Brackets are bolted to a hollow square beam, 60 mm outside with 5 mm walls, and the bolts must not squeeze the beam flat. Each M8 bolt passes right through. The wall at the bracket has a 9 mm hole; the opposite wall is opened to 14.5 mm, so that something can be slipped in from there to carry the bolt's load across the hollow. On that side a nut or a bolt head with a bearing face 11.6 mm across closes the joint, with a clamping force of 5 kN. The beam is of aluminium and works in salt spray. Ten go into each robot, 1,000 a year.

A plain tube does this. It goes in through the large hole and stands on the inside of the far wall, so its length is 60 - 5 = 55 mm. Its end is then level with the beam's outside, and the nut presses on the tube alone. I turn it from 6061, the beam's own alloy, so both grow alike with heat and don't corrode each other.

It is 14 mm outside, a loose fit in the 14.5 hole, and 9 mm inside for the bolt.

The tight place is under the nut. With 0.5 mm chamfers, only a ring from 10 to 11.6 mm bears there: 27 mm², or 185 MPa at 5 kN, against a yield of 240. So the bolts need a set torque. At the far wall the whole end face bears, with about 92 MPa.

The model, in FreeCAD:

```python
"""Crush sleeve. Carries a bolt's load across the beam's hollow."""

import FreeCAD as App
import Part
from FreeCAD import Vector

CLEAR = {3: 3.4, 4: 4.5, 5: 5.5, 6: 6.6, 8: 9, 10: 11}
LEAD = 0.5  # lead-in chamfer


def stepped(z, *steps, bore=False):
    """A turned contour (r, z) from z upward. A step is (diameter, end) or, for a cone, (diameter, end, diameter there). Each free corner gets the lead-in."""
    points, way = [], 1 if bore else -1
    for k, (d, end, *cone) in enumerate(steps):
        last = cone[0] if cone else d
        before = steps[k - 1][2 if len(steps[k - 1]) > 2 else 0] if k else None
        after = steps[k + 1][0] if k + 1 < len(steps) else None
        opens = [not cone and d > 0 and (other is None or (other - d) * way > 2 * LEAD) for other in (before, after)]
        points += [(d / 2 + way * LEAD, z), (d / 2, z + LEAD)] if opens[0] else [(d / 2, z)]
        points += [(last / 2, end - LEAD), (last / 2 + way * LEAD, end)] if opens[1] else [(last / 2, end)]
        z = end
    return [p for k, p in enumerate(points) if not k or p != points[k - 1]]


BEAM = 60
BEAM_WALL = 5
CRUSH_SLEEVE = (CLEAR[8], 14, BEAM - BEAM_WALL)


def turned(outside, inside=None):
    """The half section between two contours, to be revolved about z."""
    outline = outside + (inside[::-1] if inside else [(0, outside[-1][1]), (0, outside[0][1])])
    points = [Vector(r, 0, z) for r, z in outline]
    return Part.Face(Part.makePolygon(points + points[:1]))


def spacer_contours(bore, outside, length):
    return stepped(0, (outside, length)), stepped(0, (bore, length), bore=True)


sleeve = turned(*spacer_contours(*CRUSH_SLEEVE)).revolve(Vector(0, 0, 0), Vector(0, 0, 1), 360)

result = sleeve
Part.show(result)
```
